A small board plugs into the upper row of a socket on a robot's main board, and this piece props it up 7 mm behind the edge with the pins; the other 15 mm of the board overhang. Heights count from the deck's top: the main board's underside is at 8 mm, both boards are 1.6 mm thick, and the socket's upper row is 3.81 mm above the main board's top. The small board's pins stand 1.27 mm above its own top. Its hole is 3.2 mm, and the 2 mm deck has a 3.4 mm hole below it, with another 3.4 mm hole 5.7 mm away that must stay uncovered. Students press plugs on to the board and take it off often. 200 a year.

The pins must meet the socket's row, so the length is 8 + 3.81 − 1.27 = 10.54 mm. An error here would bend the pins each time the board is plugged in, and turning holds such a length easily.

The spacer is 6061 aluminium, 6 mm across. That leaves 1.5 mm of wall round an M3 thread and stays about 1 mm clear of the neighbouring hole in the deck.

It is tapped right through and takes a screw from each end, so it stays on the deck when the board comes off. With M3 × 6 screws, 4.4 mm enters from the board and 4 mm from the deck, 8.4 mm together, so the two never meet. Both ends have 0.3 mm chamfers.

The model, in build123d:

```python
"""Tall spacer."""

from build123d import *

PIN_PITCH = 2.54
SPACER_D, SPACER_L, SPACER_EDGE = 6, 8, 0.3
TALL_SPACER_L = SPACER_L + PIN_PITCH
FROM_FLOOR = (Align.CENTER, Align.CENTER, Align.MIN)
length = TALL_SPACER_L

with BuildPart() as spacer:
    Cylinder(SPACER_D / 2, length, align=FROM_FLOOR)
    Hole(1.5)
    chamfer(spacer.edges().filter_by(GeomType.CIRCLE), SPACER_EDGE)

result = spacer.part
```
